A folding arm carries ribbon cables to a moving lamp carriage. This part is the upright pivot that joins the arm's last link to a bracket on the carriage.

- Datum: the bracket's top face, at an M4 tapped hole through its 6 mm plate.
- On that face stands the link's plastic bush, 2 mm high, with a bore of 5.92 mm as fitted. A loose washer lies on it: bore 6.4, outside 14, thickness 0.5 mm.
- The link must swing freely by about 32° and back, 876,000 times a year, without lifting off.
- Side load: less than 40 N, which is all that the carriage's drive needs. It acts about 1.25 mm above the datum.
- A glass mirror passes 0.7 mm below the bracket's plate.
- The ribbons' lower edge is 5.8 mm above the datum.
- It works in a cleanroom at 22 °C, and the fitter must be able to remove it.
- 40 a year.

I make pivot and screw in one piece: an M4 thread, a smooth shoulder and a hexagon head. It is turned from 303 stainless bar, which cuts well and needs only passivating against rust.

The shoulder seats on the bracket, so tightening the pin cannot pinch the link. It is 2.7 mm long against a stack of 2.5 mm, which leaves 0.2 mm of end play. Its diameter of 5.85 mm leaves 0.07 mm in the bush.

The thread end is 5 mm long and stops 1 mm inside the plate, because anything that stuck out by 0.7 mm would touch the mirror. The head is 13 mm across flats, so it covers most of the washer and takes a common spanner. At 2.5 mm high it ends 5.2 mm above the bracket, under the ribbons.

The weakest section is the 3 mm groove behind the thread. Without any help from the shoulder, it sees 40 N × 2.55 mm / 2.65 mm³ = 38 MPa, which is little for this steel.

The part in FreeCAD (millimetres):

```python
"""Pivot pin."""

import math

import FreeCAD as App
import Part
from FreeCAD import Vector

LINK_T = 1.5
PIVOT_D = 6
THRUST_T = 0.5
PIN_FLATS = 13
PIN_HEAD = 2.5
PIN_THREAD = 5
END_PLAY = 0.2
PIVOT_PLAY = 0.15
PITCH = {2: 0.4, 2.5: 0.45, 3: 0.5, 4: 0.7, 5: 0.8, 6: 1.0}
RELIEF = {3: 1.1, 4: 1.3, 6: 1.6}  # width of the groove behind a thread


def hexagon(flats, z):
    radius = flats / 2 / math.cos(math.radians(30))
    angles = [math.radians(60 * i) for i in range(6)]
    points = [Vector(radius * math.cos(a), radius * math.sin(a), z) for a in angles]
    return Part.Face(Part.makePolygon(points + points[:1]))


def stud(d, length):
    """The solids of a threaded end under z = 0, from its chamfer to the relief at the shoulder."""
    root, relief = round(d - 1.5 * PITCH[d], 1), RELIEF[d]
    chamfer = (d - root) / 2
    return [
        Part.makeCone(root / 2, d / 2, chamfer, Vector(0, 0, -length)),
        Part.makeCylinder(d / 2, length - chamfer - relief, Vector(0, 0, chamfer - length)),
        Part.makeCylinder(root / 2, relief, Vector(0, 0, -relief)),
    ]


def shoulder_pin(stack, foot):
    d, shoulder = PIVOT_D - PIVOT_PLAY, stack + END_PLAY
    body = Part.makeCylinder(d / 2, shoulder)
    head = hexagon(PIN_FLATS, shoulder).extrude(Vector(0, 0, PIN_HEAD))
    return body.multiFuse([*foot, head]).removeSplitter()


result = shoulder_pin(2 * THRUST_T + LINK_T, stud(4, PIN_THREAD))
Part.show(result)
```
